- Rigid air passage between two soft bellows on the back of a finger or thumb in a therapy glove; it sets the distance between them.
- Datum: the plane of the first wire eye, z = 0. The second eye lies at z = 16. Both have 8.9 mm inside diameter and 1.2 mm wire, and close round the bellows' necks after assembly.
- Each neck has a 0.36 mm wall and an 8.3 mm bore, narrowing to 7.3 mm for its last 0.9 mm. It ends 1.3 mm past its eye, toward the middle of this part.
- Air from −60 to +145 kPa. Each bellows pushes with up to 19 N; a clip joins the eyes and shares that load.
- Must seal without adhesive, and fit either way round.
- Yearly: 60,000, three per glove.

Both ends do the same job, so the link is symmetrical and cannot be fitted wrongly. PP suits a small moulding in two halves, with a core pin from each end meeting in the middle.

Each end has a 7 mm nose that enters the 7.3 mm mouth, an 8.9 mm barb, and an 8.6 mm spigot under the eye. The spigot stretches the mouth by 1.3 mm, and this seals it also where the wire does not reach. A 9.4 mm flange stops the neck. The two stop faces are 13 mm apart, 1.5 mm inside each eye, so a neck pushed home lies correctly under its wire.

The shank is 7 mm outside with a bore of 4.8 mm at the middle, opening to 5.4 mm at the ends so that the pins draw out. If the link had to carry all 19 N alone, its 20 mm² section would see under 1 MPa. The whole piece is 22.4 mm long.

CAD program (CadQuery, mm):

```python
"""Medium link."""

import cadquery as cq

NECK_END = 11.8
EYE = 10.5                       # from the middle of a bellows to each clip eye
LINK_D, LINK_BORE, LINK_MOUTH = 7, 4.8, 5.4
FLANGE_D, FLANGE_T, FLANGE_Z = 9.4, 0.7, NECK_END - EYE + 0.2       # a neck is pushed home against the flange
SPIGOT_D, BARB_D, BARB_Z, SPIGOT_END = 8.6, 8.9, -1.4, -3.2         # a link's end inside a neck, measured from the eye that crimps it
SPANS = {"Short": 12, "Medium": 16, "Long": 21}     # between the two eyes of a clip


def turned(profile):
    """A solid of revolution about z from (radius, z) corners."""
    return cq.Workplane("XZ").polyline(profile).close().revolve(360, (0, 0), (0, 1))


def neck_seat(barb_d):
    """(radius, z) from the bore of a link or end plug over its barb and spigot; the eye is at z = 0.
    The neck is pushed over the barb up to the flange, and the eye crimps it on the spigot."""
    spigot, stop = SPIGOT_D / 2, FLANGE_Z
    return [(LINK_BORE / 2 + 0.15, stop), (LINK_MOUTH / 2, SPIGOT_END), (LINK_D / 2, SPIGOT_END), (barb_d / 2, BARB_Z), (spigot, BARB_Z + 0.2),
            (spigot, stop)]


def link_end():
    """From the neck's seat over the flange to the shank."""
    stop = FLANGE_Z
    return [*neck_seat(BARB_D), (FLANGE_D / 2, stop), (FLANGE_D / 2, stop + FLANGE_T), (LINK_D / 2 + 0.3, stop + FLANGE_T + 0.3), (LINK_D / 2, stop + FLANGE_T + 0.9)]


span = SPANS["Medium"]

result = turned([*link_end(), *[(r, span - z) for r, z in link_end()[::-1]], (LINK_BORE / 2, span / 2)])
```
